A motor beside a robot joint drives the joint's hollow input shaft through this wheel. Heights are measured from the shaft's shoulder, on which the wheel stands.
- Motor pinion: 20 straight teeth, module 2, 20 degrees, 98 mm from the shaft's axis, covering 3 to 13 mm of height.
- Shaft: a 60.06 mm ground seat up to 24 mm, with a key 8 x 7 x 18 centred at 11.5 mm and sunk 4 mm. A bearing's inner ring sits at 24 mm and must stay free of the wheel.
- Two crank tips turn beneath, at 54 to 68 mm radius. They reach 1 mm above the shoulder.
- Torque: 17.7 N m rated and 89 N m in an emergency stop, both ways, at up to 1,627 rpm.
- The wheel stays on the shaft for life.
- 2,000 a year.

A centre distance of 98 mm with a 20-tooth pinion gives 78 teeth, 160 mm over the tips.

The toothed rim is 6.5 mm wide and begins 4.5 mm above the shoulder, 3.5 mm clear of the crank tips and wholly within the pinion's teeth. An emergency stop puts 89 N m / 78 mm, about 1.1 kN, on the teeth. That gives about 200 MPa at the root, so this width is ample for carburised 16MnCr5. The blank is forged, turned and hobbed; the teeth are ground once the wheel is on its shaft.

So thin a rim would not stand true alone, so it has a hub 23 mm long: a 77.5 mm neck below and an 83 mm collar above. The hub ends 1 mm under the bearing.

The 60 mm bore grips the seat by 0.06 mm. The key could carry 89 N m by itself, at about 115 MPa on its sides.

CAD program (build123d, mm):

```python
"""Large wheel."""

from math import acos, cos, degrees, hypot, pi, radians, sin, tan
from build123d import *

EDGE = 0.5  # lead-in and broken edge
RIM_EDGE = 1
ROOT_R = 1  # at the shoulders of hardened pieces
PRESSURE_ANGLE = 20
BACKLASH, WHEEL_BACKLASH = 0.025, 0.06  # off a ground tooth's thickness: the functions' default, and this wheel's own
WHEEL_MODULE, WHEEL_TEETH = 2, 78
WHEEL_TIP_D = WHEEL_MODULE * (WHEEL_TEETH + 2)
NECK_Z = 89
WHEEL_Z = 93.5
WHEEL_TOP = 100
COLLAR_TOP = 112
WHEEL_SEAT_D = 60
NECK_D, COLLAR_D = 77.5, 83
KEY_W = 8
KEYWAY_DEPTH = 3.3
KEY_ROOT_R = 0.5


class Radius(float):
    """Marks a corner as rounded; a plain number there is a chamfer."""


WHEEL_OUTSIDE = [(d, z - NECK_Z, *edge) for d, z, *edge in [
    (NECK_D, NECK_Z, EDGE), (NECK_D, WHEEL_Z, Radius(ROOT_R)), (WHEEL_TIP_D, WHEEL_Z, EDGE), (WHEEL_TIP_D, WHEEL_TOP, EDGE),
    (COLLAR_D, WHEEL_TOP, Radius(ROOT_R)), (COLLAR_D, COLLAR_TOP, EDGE)]]
WHEEL_INSIDE = [(WHEEL_SEAT_D, 0, RIM_EDGE), (WHEEL_SEAT_D, COLLAR_TOP - NECK_Z, EDGE)]


def polar(r, angle):
    return r * cos(radians(angle)), r * sin(radians(angle))


def chamfered(corners):
    """The points of a closed outline with its chamfers laid in; rounded corners keep their radius."""
    points = []
    for k, (d, z, *edge) in enumerate(corners):
        if not edge or isinstance(edge[0], Radius):
            points.append((d, z, *edge))
            continue
        for to_d, to_z, *_ in (corners[k - 1], corners[(k + 1) % len(corners)]):
            share = edge[0] / hypot((to_d - d) / 2, to_z - z)
            points.append((d + (to_d - d) * share, z + (to_z - z) * share))
    return points


def half_section(outside, inside=None):
    """The half section of a turned piece, in the XZ plane; solid if it has no inside."""
    inside = inside or [(0, outside[0][1]), (0, outside[-1][1])]
    points = chamfered(outside + inside[::-1])
    face = Face(Wire.make_polygon([(d / 2, 0, z) for d, z, *_ in points]))
    for d, z, radius in (point for point in points if len(point) == 3):
        face = face.fillet_2d(radius, [face.vertices().sort_by_distance((d / 2, 0, z))[0]])
    return face


def flank(module, teeth, r, shift=0, backlash=BACKLASH):
    """Half the angle, in degrees, of an involute tooth at the radius r."""
    angle = radians(PRESSURE_ANGLE)
    base_r = module * teeth / 2 * cos(angle)
    roll = acos(min(base_r / r, 1))
    thickness = module * (pi / 2 + 2 * shift * tan(angle)) - backlash
    return degrees(thickness / (module * teeth) + tan(angle) - angle - tan(roll) + roll)


def tooth_gaps(module, teeth, shift=0, backlash=BACKLASH):
    """The gaps that a hob leaves, with round roots; a tooth stands on +X."""
    root_r = module * (teeth / 2 + shift - 1.25)
    radii = [root_r + module * rise for rise in (0.3, 0.7, 1.2, 1.8, 2.35)]
    side = [(r, 180 / teeth - flank(module, teeth, r, shift, backlash)) for r in radii]
    left, right = ([Vector(polar(r, way * half)) for r, half in side] for way in (1, -1))
    outside = Vector(radii[-1] + module, 0)
    gap = Face(Wire([
        Edge.make_three_point_arc(right[0], (root_r, 0), left[0]), Edge.make_spline(left),
        Edge.make_line(left[-1], outside), Edge.make_line(outside, right[-1]), Edge.make_spline(right[::-1])]))
    return [gap.rotate(Axis.Z, 360 * (k + 0.5) / teeth) for k in range(teeth)]


with BuildPart() as wheel:
    revolve(half_section(WHEEL_OUTSIDE, WHEEL_INSIDE), Axis.Z)
    with BuildSketch():
        add(tooth_gaps(WHEEL_MODULE, WHEEL_TEETH, backlash=WHEEL_BACKLASH))
        RectangleRounded(WHEEL_SEAT_D / 2 + KEYWAY_DEPTH, KEY_W, KEY_ROOT_R, align=(Align.MIN, Align.CENTER))  # keyway
    extrude(amount=COLLAR_TOP - NECK_Z, mode=Mode.SUBTRACT)

result = wheel.part
```
